On a bulldozer, the left push arm's eye, 60 mm thick, sits in a fork on the blade that is 64 mm wide, on a 60 mm pin. One of these goes on each side of the eye to take up the gap, which varies by a millimetre or so a side because the fork is welded. Through them the blade's side load reaches the arm: estimated at 140 kN. The faces beside them reach at least 70 mm from the pin's axis, and the joint hardly turns. It lies in sea water and cannot be painted where it bears. Six a year.

A plain washer fills the gap: (64 − 60) / 2 = 2 mm on each side. The fork's width varies, so the fitter picks washers from 1 to 3 mm, and a flat shape cut from sheet makes every thickness equally easy.

The bore is 60.5 mm and slips over the pin. The outside is 120 mm, which keeps the washer within the faces on both sides. Its area is π/4 × (120² − 60.5²) = 8400 mm², so 140 kN presses with only 17 MPa.

It is stainless steel 316, because bare mild steel this thin would soon rust away in the gap and let the arm knock. With so little turning, it needs no grease groove or bearing metal.

The part in build123d (millimetres):

```python
"""Fork shim. Picked from 1 to 3 mm to suit the fork."""

from build123d import *

PIN_D = 60
FORK_GAP = 64
STRUT_T = 60


def top(z=0):
    return Plane.XY.offset(z)


def discs(d, spots=((0, 0),)):
    with BuildSketch() as sketch:
        with Locations(*spots):
            Circle(d / 2)
    return sketch.sketch


def pad(plane, sketch, start, end, mode=Mode.ADD):
    """Extrudes a sketch between two distances from a plane."""
    extrude(plane.offset(start) * sketch, end - start, dir=plane.z_dir, mode=mode)


def cut(plane, sketch, start=-4000, end=4000):
    pad(plane, sketch, start, end, Mode.SUBTRACT)


def tube(d, wall, z0, z1):
    pad(top(), discs(d), z0, z1)
    cut(top(), discs(d - 2 * wall), z0, z1)


bore = PIN_D + 0.5
outside = 120
t = (FORK_GAP - STRUT_T) / 2

with BuildPart() as washer:
    tube(outside, (outside - bore) / 2, 0, t)

result = washer.part
```
